An IP44 cover closes a motor's electronics, carries motor and wheel (under 1.9 kg, up to 3 g) and stands in a 130 mm air inlet, -25 to 50 °C, that should stay open. In mm from shaft axis and motor flange, it meets an O-ring of radius 40, a pilot 75.8 across and 3 high, and 3.5 screws at radius 47 and 45, 150, 225 and 300°; it clears 72 boards up to 30.2 and venting capacitors up to 33.6, and cools a 29 × 12 power module, 2.2 W, centred at (-4, 4), top at 33.5, through a 2 mm pad of 3 W/mK. Rubber mounts with 8 bores fill 40.5 to 54.5 at radius 30 and 100, 220 and 340° under M4 screws, M12 × 1.5 glands sit at radius 27, 170 and 270°, an M4 earth screw at (4, -14.5, 25), and 50,000 are needed yearly.

Sealing, cooling, earthing and carrying the motor all fall to one part, so I die-cast it in A380.

The bore is 76 mm at the joint, 0.1 mm a side over the pilot, and clears the upper board by 1.1 mm. With a 2.3 mm wall the cover blocks (40.3 / 65)² = 38% of the inlet. The roof leaves the capacitors 4.6 mm to vent.

A well reaches down to 35 mm and squeezes the pad to 1.5 mm. Over its 220 mm² flat, the module's heat costs 2.2 × 0.0015 / (3 × 0.00022) = 5 K.

Three posts, 14 mm high, seat the mounts' washers on metal, so screw torque cannot change the rubber's squeeze. Their M4 holes are blind and let no water in.

Four ears take the flange screws, whose uneven spacing allows one position only. Two bosses give the glands 8 mm of thread, and one inside takes the earth screw.

The model, in FreeCAD:

```python
"""Electronics cover. The motor flange lies at z = 27, so heights here are 27 more than those measured from it."""

import math
import FreeCAD as App
import Part
from FreeCAD import Vector

BASE_Z = 27
BASE_R = 43.5
BOARD_Z = 34
BOARD_T = 1.6
SPACER_L = 20
DRIVE_Z = BOARD_Z + BOARD_T + SPACER_L
MODULE, MODULE_AT, PAD, PAD_SQUEEZE, WELL = (29, 12, 3.3), (-4, 4), (31, 16, 2), 0.5, (26, 11)
PAD_Z = DRIVE_Z + BOARD_T + MODULE[2]
COVER_IN, COVER_T, COVER_TOP = 38, 2.3, 67.5  # 4.6 over the capacitors' vents
EAR_AT = 47
EAR_T = 3
EAR_ANGLES = (45, 150, 225, 300)
STUD_AT = (4, -14.5)
STUD_Z = 52
GLAND_AT = 27
GLAND_ANGLES = (270, 170)
GLAND_D = 12
GLAND_L = 8
GLAND_Z = COVER_TOP - COVER_T + GLAND_L
MOUNT_AT = 30
MOUNT_ANGLES = (100, 220, 340)
MOUNT_LIP = 5
POST_D = 8
FOOT_Z = COVER_TOP + MOUNT_LIP
FOOT_T = 4
POST_TOP = FOOT_Z + FOOT_T + MOUNT_LIP
CLEAR = 4
BOLT_D = 4
BOLT_L = 10
UP = Vector(0, 0, 1)


def polar(r, angle):
    return r * math.cos(math.radians(angle)), r * math.sin(math.radians(angle))


def ring_of(r, angles, z=0):
    return [Vector(*polar(r, a), z) for a in angles]


def turned(*points, rounds=()):
    """A body of revolution about z; rounds are (corner, radius)."""
    corners = [Vector(x, 0, z) for x, z in points]
    radii = dict(rounds)
    edges, at = [], corners[0]
    for i in range(1, len(corners)):
        corner = corners[i]
        if i in radii:
            radius = radii[i]
            before = (corners[i - 1] - corner).normalize()
            after = (corners[(i + 1) % len(corners)] - corner).normalize()
            half = before.getAngle(after) / 2
            inward = (before + after).normalize()
            start = corner + before * (radius / math.tan(half))
            middle = corner + inward * (radius / math.sin(half) - radius)
            end = corner + after * (radius / math.tan(half))
            edges.append(Part.makeLine(at, start))
            edges.append(Part.Arc(start, middle, end).toShape())
            at = end
        else:
            edges.append(Part.makeLine(at, corner))
            at = corner
    edges.append(Part.makeLine(at, corners[0]))
    return Part.Face(Part.Wire(edges)).revolve(Vector(0, 0, 0), UP, 360)


def well_outline(length, width, radius, z):
    x, y = length / 2 - radius, width / 2 - radius
    arcs = [Part.makeCircle(radius, Vector(MODULE_AT[0] + sx * x, MODULE_AT[1] + sy * y, z), UP, a, a + 90)
            for sx, sy, a in ((1, 1, 0), (-1, 1, 90), (-1, -1, 180), (1, -1, 270))]
    edges = []
    for i, arc in enumerate(arcs):
        edges.append(Part.makeLine(arcs[i - 1].Vertexes[-1].Point, arc.Vertexes[0].Point))
        edges.append(arc)
    return Part.Wire(edges)


def cover_well(inset):
    foot = PAD_Z + PAD[2] - PAD_SQUEEZE + inset
    length, width, radius = WELL[0] - 2 * inset, WELL[1] - 2 * inset, 4 - inset
    draft = (COVER_TOP - foot) * math.tan(math.radians(2))
    well = Part.makeLoft([well_outline(length, width, radius, foot),
                          well_outline(length + 2 * draft, width + 2 * draft, radius + draft, COVER_TOP)], True, True)
    return well.makeFillet(0.8, [e for e in well.Edges if e.CenterOfMass.z < foot + 0.01])


def cover_casting():
    """The drive's heat sink: it stands in the inlet's air, and a well reaches down to the power module."""
    out, floor = COVER_IN + COVER_T, COVER_TOP - COVER_T
    cover = turned((COVER_IN, BASE_Z), (BASE_R, BASE_Z), (BASE_R, BASE_Z + EAR_T), (out, BASE_Z + EAR_T),
                   (out - 0.6, COVER_TOP), (0, COVER_TOP), (0, floor), (COVER_IN - 1.1, floor),
                   rounds=[(3, 1), (4, 1.5), (7, 1)])
    gate_pad = Part.makeBox(2, 8, EAR_T, Vector(BASE_R - 2, -4, BASE_Z))
    cover = cover.fuse(gate_pad).removeSplitter()

    # each ear's seam faces the axis, inside the flange
    ears = [Part.makeCone(5.7, 5.5, EAR_T, Vector(-EAR_AT, 0, BASE_Z)).rotated(Vector(0, 0, 0), UP, a - 180)
            for a in EAR_ANGLES]
    ear_holes = [Part.makeCone(CLEAR / 2, CLEAR / 2 + 0.2, EAR_T, p) for p in ring_of(EAR_AT, EAR_ANGLES, BASE_Z)]
    posts = [Part.makeCone(POST_D / 2 + 0.3, POST_D / 2, POST_TOP - COVER_TOP, p)
             for p in ring_of(MOUNT_AT, MOUNT_ANGLES, COVER_TOP)]
    stud = Part.makeCone(4.2, 4.8, floor - STUD_Z, Vector(*STUD_AT, STUD_Z))
    glands = [Part.makeCone(8.3, 8, GLAND_L, p) for p in ring_of(GLAND_AT, GLAND_ANGLES, floor)]

    cover = cover.multiFuse([cover_well(0), stud] + ears + posts + glands).removeSplitter()
    cover = cover.cut([cover_well(COVER_T)] + ear_holes)

    # the well and the stud where they meet the ceiling, not the ceiling's rim
    ceiling = [e for e in cover.Edges if abs(e.CenterOfMass.z - floor) < 0.01 and e.Length < 100]
    return cover.makeFillet(0.8, ceiling)


bolt_hole = turned((0, 0), (BOLT_D / 2, 0), (BOLT_D / 2, BOLT_L), (1.65, BOLT_L), (1.65, BOLT_L + 2), (0, BOLT_L + 3))
holes = [bolt_hole.translated(Vector(*STUD_AT, STUD_Z))]
for p in ring_of(MOUNT_AT, MOUNT_ANGLES, POST_TOP):
    holes.append(bolt_hole.rotated(Vector(0, 0, 0), Vector(1, 0, 0), 180).translated(p))
for p in ring_of(GLAND_AT, GLAND_ANGLES, GLAND_Z):  # M12 x 1.5, EN 60423
    holes.append(Part.makeCylinder(GLAND_D / 2, 2 * GLAND_L, p, Vector(0, 0, -1)))

result = cover_casting().cut(holes)
Part.show(result)
```
